The stand of our measuring machine has a knee recess in front. We need the panel that closes its back and roof and lets cooling air into the controller behind. Take x from the recess's middle, z from the floor, y rearward from the back face of the recess's cheeks.

The cheeks end in returns 22 mm wide, from x ±201 to ±223, and the panel lies behind them. Behind it, at y = 2, is a frame rail with M4 threads at x ±212, z = 85. Further up the returns have screw holes for M4 at x ±212, z = 520, with nothing behind. The stand's front face is at y = -100, and its opening ends at z = 547. The rail is 50 high. The cheeks spread to x ±254 at the stand's front face and end at z = 543.5. Above them, from z = 550 up and from y = -98.5 to -48.5, runs the stand's top rail.

A fan at the stand's rear draws through about 90 cm² and must not be throttled. Knees and shoes will hit the panel. Fingers and dropped screws should stay out. 300 a year.

Air and kicks pull in opposite directions: more opening, less metal. I use 2 mm DC01 sheet with three rows of 33 upright slots, each 3 mm wide and 160 mm long. They open 473 cm². The rail behind covers about 50 of that, which still leaves over four times the fan's passage, yet 9 mm of metal stays between slots, and two solid bands cross the panel between the rows. A 3 mm slot keeps fingers out.

The panel is laser cut and bent once. The upright back is 446 mm wide, as far as the cheeks' returns, and the top folds forward 97 mm as the recess's roof. The fold also stiffens the upper edge. Because the recess widens toward the front, the roof widens too, evenly from 446 mm at the bend to 510 mm at the front edge, so that it laps over the tops of the cheeks. The 2.5 mm between them keeps a finger out. A roof 446 mm wide all the way would leave a wedge up to 29 mm wide open at each front corner. The top rail would cover the front half of it, but behind that rail it would still be 15 mm wide and let a finger in.

The lower screws go through plain holes into the rail. At the top there is no rail, so two clinch nuts take the screws. Powder coated.

The part in FreeCAD (millimetres):

```python
"""Grille. Back of the knee recess, and the controller's air inlet.

Here the recess's middle is at x = 112, and the back face of its cheeks at y = -390; z is from the floor.
"""

import math
import FreeCAD as App
import Part
from FreeCAD import Vector

X, Y, Z = Vector(1, 0, 0), Vector(0, 1, 0), Vector(0, 0, 1)
SHEET = 1.5
THICK_SHEET = 2
STAND_Y = 490
STAND_Z = (10, 737)
LOW_RAIL_Z = 85
POST_HOLE_Z = (130, 520)
CROSS_HOLE_X = (-100, 324)
KNEE_Z = 547
KNEE_BACK_X = (-111, 335)
ROOF_FRONT_X = (-143, 367)                            # laps over the cheeks, which spread toward the front
KNEE_Y = -391.5
GRILLE_Y = KNEE_Y + SHEET
GRILLE_SLOTS, GRILLE_PITCH, GRILLE_SLOT_W, GRILLE_ROWS = 33, 12, 3, ((30, 190), (200, 360), (370, 530))
PANEL_CLEARANCE = {3: 3.8, 4: 5.3, 6: 7.5}            # takes up the tolerance of welds and bends
CLINCH_NUT = {3: (6.3, 1.5, 4.2), 4: (7.9, 2, 5.4)}


def folded(back, top, front, t, span):
    """Sheet bent from the back into the roof, with an inside radius of one thickness."""
    def at(y, z):
        return Vector(span[0], y, z)

    y, z = back - 2 * t, top - 2 * t                  # the bend's axis
    k = math.sqrt(0.5)
    edges = [
        Part.LineSegment(at(back, STAND_Z[0]), at(back, z)),
        Part.Arc(at(back, z), at(y + 2 * t * k, z + 2 * t * k), at(y, top)),
        Part.LineSegment(at(y, top), at(front, top)),
        Part.LineSegment(at(front, top), at(front, top - t)),
        Part.LineSegment(at(front, top - t), at(y, top - t)),
        Part.Arc(at(y, top - t), at(y + t * k, z + t * k), at(back - t, z)),
        Part.LineSegment(at(back - t, z), at(back - t, STAND_Z[0])),
        Part.LineSegment(at(back - t, STAND_Z[0]), at(back, STAND_Z[0])),
    ]
    return Part.Face(Part.Wire([edge.toShape() for edge in edges])).extrude(X * (span[1] - span[0]))


def slot(x, low, high, y, depth):
    """An upright slot with round ends, cut along y."""
    r = GRILLE_SLOT_W / 2
    a, b = low + r, high - r
    edges = [
        Part.LineSegment(Vector(x + r, y, a), Vector(x + r, y, b)),
        Part.Arc(Vector(x + r, y, b), Vector(x, y, high), Vector(x - r, y, b)),
        Part.LineSegment(Vector(x - r, y, b), Vector(x - r, y, a)),
        Part.Arc(Vector(x - r, y, a), Vector(x, y, low), Vector(x + r, y, a)),
    ]
    return Part.Face(Part.Wire([edge.toShape() for edge in edges])).extrude(Y * depth)


back, top = GRILLE_Y + THICK_SHEET, KNEE_Z + 1
(left, right), bend, front = KNEE_BACK_X, back - 2 * THICK_SHEET, 5 - STAND_Y      # the roof widens from the end of the bend
sheet = folded(back, top, front, THICK_SHEET, KNEE_BACK_X)
corners = [(ROOF_FRONT_X[0], front), (ROOF_FRONT_X[1], front), (right, bend), (left, bend)]
points = [Vector(x, y, top - THICK_SHEET) for x, y in corners]
roof = Part.Face(Part.makePolygon(points + points[:1])).extrude(Z * THICK_SHEET)
grille = sheet.fuse(roof).removeSplitter()

start, depth = GRILLE_Y - 0.5, THICK_SHEET + 1
cutters = []
for low, high in GRILLE_ROWS:
    for i in range(GRILLE_SLOTS):
        x = sum(KNEE_BACK_X) / 2 + (i - (GRILLE_SLOTS - 1) / 2) * GRILLE_PITCH
        cutters.append(slot(x, low, high, start, depth))
for x in CROSS_HOLE_X:
    cutters.append(Part.makeCylinder(PANEL_CLEARANCE[4] / 2, depth, Vector(x, start, LOW_RAIL_Z), Y))
    # Holes for clinch nuts.
    cutters.append(Part.makeCylinder(CLINCH_NUT[4][2] / 2, depth, Vector(x, start, POST_HOLE_Z[1]), Y))

result = grille.cut(Part.makeCompound(cutters))
Part.show(result)
```
